Rear end shield of a servo motor, 10,000 a year. It carries the rear bearing, encoder and cable connectors. Datum: its joint face and the shaft axis; x right, y up, seen from the shaft end.

- Housing: 80.5 mm bore, 7 deep, sealed by a 78 x 1.5 O-ring on the spigot; M4 screws at (±40.2, 23.7), (±23.7, -40.2).
- Bearing 35 x 11, from 10.5 ahead to 0.5 behind; it slides against a spring 2.5 high behind it. Radial load 332 N.
- Two sockets pass through, 15.6 x 6 and 9.6 x 6, at R28.5, 47° left and right of the top; silicone grommets fill 1.3 beside them and 2.5 at their ends.
- Encoder 37 across, 8 to 34.5 behind; its bracket's M3 screws at (0, ±31.5), 8.5 behind.
- Two connectors on top, 28 square, at x = ±19.3, 18.5 behind; M3 screws on 22.6 squares, reaching 5 in. Leads drop through.
- Cover: M3 at (±31, 35.8), (±36.3, -22.3), on a silicone gasket.
- An M4 earth screw inside.
- IP66, 116 °C.

Most of this part is a deep, ribbed room open to the rear, which a die forms at once; so it is cast in A380, and only the working faces are machined.

The 80.47 mm spigot and the 35.02 mm bearing seat are turned from the same side, in one chucking, so that they run true. The seat's floor is 3 mm behind the joint, as the spring needs. A 3.5 mm wall separates stator and encoder, and its two windows taper open both ways to release from the die.

Reaching 35.5 mm behind the joint, the casting covers the encoder by 1 mm. The connector pad is milled 45.8 mm above the axis. Ribs thicken the roof to 8.2 mm under the inner connector screws, so their blind holes stop 1 mm short of the room and can't leak.

A groove 1.5 wide and 1.6 deep holds the cover's gasket. Cast bosses carry the bracket and the earth screw.

CAD program (build123d, mm):

```python
"""Rear casting."""

from functools import cache
from math import radians, tan
from build123d import *

FLANGE_T = 10
STOCK = 0.5
BODY_HALF, RIB_HALF, CHANNEL_R, HOUSING_L = 44.2, 28.5, 44, 101.5
RIB_ROUND, CHANNEL_ROUND = 1.5, 3
PANEL_HALF, GROOVE_AT, GROOVE_END, GROOVE_DEPTH = 11, 16, 19, 3
PORT_ALONG, PORT_OUT = 23.7, 40.2
REAR_SCREWS = [(-PORT_OUT, PORT_ALONG), (-PORT_ALONG, -PORT_OUT), (PORT_ALONG, -PORT_OUT), (PORT_OUT, PORT_ALONG)]
REGISTER_D = 80.5
SPIGOT_R, SPIGOT_L, SPIGOT_INNER_R = (REGISTER_D - 0.03) / 2, 6, 37
GLAND_DEPTH = 1.15
GLAND_W = 2.2
GLAND_FROM = 1.6
COVER_TAP = (3, 0.5, 7, 8.5)
BASE_TAP = (3, 0.5, 5.8, 6.7)
CLEAR_M4 = 4.5
DRILL_POINT = 140
REAR_L, PLATE_T, PAD_HEIGHT, PAD_HALF = 35.5, 3.5, 45.8, 35
REAR_FRONT = [(PAD_HALF, 47, 1), (PAD_HALF, 18.3, 5), (BODY_HALF, 18.3, 1), (BODY_HALF, -RIB_HALF, 1.5),
              (30.5, -RIB_HALF, 3.5), (18.5, -37.3, 3.5), (18.5, -BODY_HALF, 2)]
REAR_BACK = [(34.4, 46.3, 1), (34.4, 15.8, 4.8), (40.5, 15.8, 1), (40.5, -26.5, 1.5),
             (30.2, -26.5, 3.5), (17.8, -36.2, 3.5), (17.8, -42.5, 2)]
FLUTE_AT, FLUTE_R, FLUTE_DEPTH, FLUTE_FALL = 15, 4.5, 1.5, 2.1  # the housing's grooves run out on the tapered sides
ROOM_EDGE = [(28.5, 41.3, 1.5), (26.5, 37.4, 4), (26.5, 33.6, 2.5), (30.8, 29.3, 1.5), (30.8, 12.2, 5), (36.9, 12.2, 1), (36.9, -17.9, 1),
             (33.4, -17.9, 3.5), (31, -21.6, 1.5), (14.2, -34.4, 5), (14.2, -38.9, 1.5)]  # the encoder room
ROOM = [(4.8, 41.3, 1.5), (5.8, 37.6, 1.5), (10.2, 37.6, 1.5), (11.2, 41.3, 1.5), *ROOM_EDGE]  # with ribs for blind screw holes
LIGHTENER_AT, LIGHTENER_D, LIGHTENER_DEPTH = (38.2, -22.7), 6, 23.5  # cored into the thick lower corners
ROOM_DRAFT, WALL_FRONT, WALL_BACK = 0.8, -2.5, -6
REAR_BOSS_R, REAR_BOSS_END, REAR_LIP_R = 21.5, 11, 12.5
WINDOW_W, WINDOW_RIM = 8.6, 2.5  # a window in the bearing wall for each socket, that much longer at each end
TETHER_R, TETHER_SEAT, TETHER_BOSS_D = 31.5, -8.5, 7.5
EARTH_AT, EARTH_SEAT, EARTH_BOSS_D = (-26.5, 4), -11, 9
SWIVEL_BACK, SWIVEL_ASIDE, LEAD_HOLE, LEAD_HOLE_DEPTH = 18.5, 19.3, 19, 17
COVER_SCREWS = [(-31, 35.8), (-36.3, -22.3), (36.3, -22.3), (31, 35.8)]
GASKET_GROOVE_W, GASKET_GROOVE_DEPTH, GASKET_LAND = 1.5, 1.6, 0.8  # in the casting, a land away from the room
TEETH = 12
SLOT_ANGLE = 360 / TEETH
SOCKET_R = 28.5
SOCKET_WALL = 0.9
SOCKET_PLAY = 0.1
PHASE_PLUG = (13.6, 4)
SWITCH_PLUG = (7.6, 4)
PHASE_ANGLE, SWITCH_ANGLE = -11, -3.5 * SLOT_ANGLE  # the two sockets on the stator, which is turned so that they lie evenly on either side of the top
WINDOW_ANGLE = (PHASE_ANGLE - SWITCH_ANGLE) / 2
REAR_BEARING, REAR_BEARING_AT, REAR_SEAT_PLAY = (15, 35, 11, 21.4), -101, 0.02
WAVE_GAP = 2.5
BASE_HOLES = 22.6
JOINT_AT = -FLANGE_T - HOUSING_L
REAR_BEARING_END = REAR_BEARING_AT - REAR_BEARING[2]
SPRING_FLOOR = REAR_BEARING_END - WAVE_GAP - JOINT_AT
SPIGOT = [(SPIGOT_INNER_R - 1, SPIGOT_L), (SPIGOT_R - 0.6, SPIGOT_L), (SPIGOT_R, SPIGOT_L - 0.6), (SPIGOT_R, 0), (63, 0)]
REAR_SEAT_R = (REAR_BEARING[1] + REAR_SEAT_PLAY) / 2
REAR_BORE = [(REAR_SEAT_R + 0.6, REAR_BOSS_END), (REAR_SEAT_R, REAR_BOSS_END - 0.6), (REAR_SEAT_R, SPRING_FLOOR),
             (REAR_LIP_R - 1, SPRING_FLOOR)]
HANGING = (Align.CENTER, Align.CENTER, Align.MAX)


def both_sides(half):
    return [*half, *[(-x, y, r) for x, y, r in reversed(half)]]


def inset(corners, by):
    """A clockwise outline with every side moved inward."""
    points, moved = [Vector(x, y) for x, y, _ in corners], []
    for k, point in enumerate(points):
        a, b = (point - points[k - 1]).normalized(), (points[(k + 1) % len(points)] - point).normalized()
        shifted = point + Vector(a.Y + b.Y, -a.X - b.X) * (by / (1 + a.dot(b)))
        moved.append((shifted.X, shifted.Y, corners[k][2]))
    return moved


def widened(corners, by):
    """A clockwise outline at an even distance outside this one: its outer radii grow, and its inner ones shrink."""
    points = [Vector(x, y) for x, y, _ in corners]
    inner = [(point - points[k - 1]).cross(points[(k + 1) % len(points)] - point).Z > 0 for k, point in enumerate(points)]
    return [(x, y, r - by if hollow else r + by) for (x, y, r), hollow in zip(inset(corners, -by), inner)]


def outline(corners, z=0):
    """A polygon at height z whose corners each have their own radius."""
    with BuildSketch(Plane.XY.offset(z)) as sketch:
        with BuildLine():
            FilletPolyline(*[(x, y) for x, y, _ in corners], radius=[r for *_, r in corners], close=True)
        make_face()
    return sketch.sketch


def section(points):
    """Half a section through the Z axis, from points (radius, z)."""
    with BuildSketch(Plane.XZ) as sketch:
        Polygon(*points, align=None)
    return sketch.sketch


def band(r0, r1, z0, z1):
    return section([(r0, z0), (r1, z0), (r1, z1), (r0, z1)])


def bored(face):
    """The room between a turned face and the axis."""
    return section([(0, face[0][1]), *face, (0, face[-1][1])])


def faced(face, to):
    """The room between a turned face and the plane z = to."""
    return section([(face[0][0], to), *face, (face[-1][0], to)])


@cache
def tapped(tap):
    """The room of a blind tapped hole that runs down from z = 0."""
    d, pitch, thread, drilled = tap
    core = (d - pitch) / 2
    with BuildPart() as hole:
        revolve(section([(0, 0), (d / 2, 0), (d / 2, -thread), (core, -thread), (core, -drilled),
                         (0, -drilled - core / tan(radians(DRILL_POINT / 2)))]), Axis.Z)
    return hole.part


def plate_outline(depth):
    """The rear casting's front plate, which follows the housing, with grooves of that depth."""
    groove = [(BODY_HALF, GROOVE_END, 1), (BODY_HALF - depth, GROOVE_AT - 0.5, 1.5), (BODY_HALF, PANEL_HALF, 1)]
    channel = (CHANNEL_R ** 2 - RIB_HALF ** 2) ** 0.5 + 0.3
    return both_sides([REAR_FRONT[0], (PAD_HALF, RIB_HALF, CHANNEL_ROUND), (BODY_HALF, RIB_HALF, RIB_ROUND), *groove,
                       *[(x, -y, r) for x, y, r in reversed(groove)], (BODY_HALF, -RIB_HALF, RIB_ROUND),
                       (channel, -RIB_HALF, CHANNEL_ROUND), (RIB_HALF, -channel, CHANNEL_ROUND), (RIB_HALF, -BODY_HALF, RIB_ROUND)])


def window(plug, grown=0):
    """The slot in the bearing wall round a socket."""
    with BuildSketch() as slot:
        SlotOverall(plug[0] + 2 * (SOCKET_PLAY + SOCKET_WALL + WINDOW_RIM + grown), WINDOW_W + 2 * grown)
    return slot.sketch


PHASE_WINDOW, SWITCH_WINDOW = [Rot(0, 0, side * WINDOW_ANGLE) * Pos(0, SOCKET_R) for side in (1, -1)]


def gasket_line(out=0):
    """The face inside the middle line of the gasket's groove, or inside a line so much further out."""
    return outline(widened(both_sides(ROOM_EDGE), GASKET_LAND + GASKET_GROOVE_W / 2 + out))


def gasket_band(width):
    with BuildSketch() as sketch:
        add(gasket_line(width / 2))
        add(gasket_line(-width / 2), mode=Mode.SUBTRACT)
    return sketch.sketch


def rear_casting():
    """The rear end shield as it leaves the die; it parts behind its front plate."""
    back, spigot_end, seat = -REAR_L - STOCK, SPIGOT_L + STOCK, REAR_BEARING[1] / 2 - STOCK
    with BuildPart() as casting:
        loft([outline(both_sides(REAR_FRONT), -PLATE_T), outline(both_sides(REAR_BACK), back)], ruled=True)
        for side in (1, -1):
            for way in (1, -1):
                start = Vector(side * (BODY_HALF - FLUTE_DEPTH + FLUTE_R), way * FLUTE_AT, -PLATE_T)
                with BuildSketch(Plane(start), Plane(start + Vector(-side * FLUTE_FALL, -way, back + PLATE_T))):
                    Circle(FLUTE_R)
                loft(mode=Mode.SUBTRACT)
        loft([outline(plate_outline(FLUTE_DEPTH), -PLATE_T), outline(inset(plate_outline(GROOVE_DEPTH), 0.15), STOCK)], ruled=True)
        loft([outline(inset(both_sides(ROOM), ROOM_DRAFT), WALL_BACK), outline(both_sides(ROOM), back)], ruled=True, mode=Mode.SUBTRACT)
        revolve(section([(0, 0), (SPIGOT_R + STOCK + 0.1, 0), (SPIGOT_R + STOCK - 0.1, spigot_end), (0, spigot_end)]), Axis.Z)
        revolve(bored([(SPIGOT_INNER_R + 0.3, spigot_end), (SPIGOT_INNER_R - 0.2, WALL_FRONT + 1), (SPIGOT_INNER_R - 1.2, WALL_FRONT)]),
                Axis.Z, mode=Mode.SUBTRACT)
        revolve(bored([(REAR_BOSS_R - 0.3, REAR_BOSS_END), (REAR_BOSS_R + 0.3, WALL_FRONT + 1.2), (REAR_BOSS_R + 1.5, WALL_FRONT)]), Axis.Z)
        revolve(bored([(seat + 0.2, REAR_BOSS_END), (seat - 0.4, SPRING_FLOOR + STOCK), (REAR_LIP_R + 0.1, SPRING_FLOOR + STOCK),
                       (REAR_LIP_R, -PLATE_T), (REAR_LIP_R + 0.25, WALL_BACK)]), Axis.Z, mode=Mode.SUBTRACT)
        for place, plug in [(PHASE_WINDOW, PHASE_PLUG), (SWITCH_WINDOW, SWITCH_PLUG)]:
            waist = Pos(0, 0, -PLATE_T) * place * window(plug)
            extrude(waist, WALL_FRONT + PLATE_T, dir=(0, 0, 1), taper=-5, mode=Mode.SUBTRACT)
            extrude(waist, -WALL_BACK - PLATE_T, dir=(0, 0, -1), taper=-5, mode=Mode.SUBTRACT)
        with Locations((0, TETHER_R, WALL_BACK), (0, -TETHER_R, WALL_BACK)):
            Cone(TETHER_BOSS_D / 2, TETHER_BOSS_D / 2 + 0.3, WALL_BACK - TETHER_SEAT, align=HANGING)
        with Locations((0, LIGHTENER_AT[1], STOCK)), GridLocations(2 * LIGHTENER_AT[0], 0, 2, 1):
            Cone(LIGHTENER_D / 2 - 0.7, LIGHTENER_D / 2, LIGHTENER_DEPTH, align=HANGING, mode=Mode.SUBTRACT)
        with Locations((*EARTH_AT, WALL_BACK)):
            Cone(EARTH_BOSS_D / 2, EARTH_BOSS_D / 2 + 0.4, WALL_BACK - EARTH_SEAT, align=HANGING)
    return casting.part


pad = Plane((0, PAD_HEIGHT, -SWIVEL_BACK), x_dir=(1, 0, 0), z_dir=(0, 1, 0))
with BuildPart() as rear:
    add(rear_casting())
    revolve(faced(SPIGOT, SPIGOT_L + 2), Axis.Z, mode=Mode.SUBTRACT)
    revolve(band(REGISTER_D / 2 - GLAND_DEPTH, SPIGOT_R + 1, GLAND_FROM, GLAND_FROM + GLAND_W), Axis.Z, mode=Mode.SUBTRACT)
    revolve(bored(REAR_BORE), Axis.Z, mode=Mode.SUBTRACT)
    split(bisect_by=Plane.XY.offset(-REAR_L), keep=Keep.TOP)
    extrude(Pos(0, 0, -REAR_L) * gasket_band(GASKET_GROOVE_W), GASKET_GROOVE_DEPTH, dir=(0, 0, 1), mode=Mode.SUBTRACT)
    split(bisect_by=pad, keep=Keep.BOTTOM)
    with Locations(*REAR_SCREWS):
        Hole(CLEAR_M4 / 2, PLATE_T)
    with Locations(*[Location((x, y, -REAR_L), (180, 0, 0)) for x, y in COVER_SCREWS]):
        add(tapped(COVER_TAP), mode=Mode.SUBTRACT)
    with Locations((0, TETHER_R, 0), (0, -TETHER_R, 0)):
        Hole(3 / 2, -TETHER_SEAT)
    with Locations(EARTH_AT):
        Hole(4 / 2, -EARTH_SEAT)
    with Locations(pad), GridLocations(2 * SWIVEL_ASIDE, 0, 2, 1):
        Cylinder(LEAD_HOLE / 2, LEAD_HOLE_DEPTH, align=HANGING, mode=Mode.SUBTRACT)
        with GridLocations(BASE_HOLES, BASE_HOLES, 2, 2):
            add(tapped(BASE_TAP), mode=Mode.SUBTRACT)

result = rear.part
```
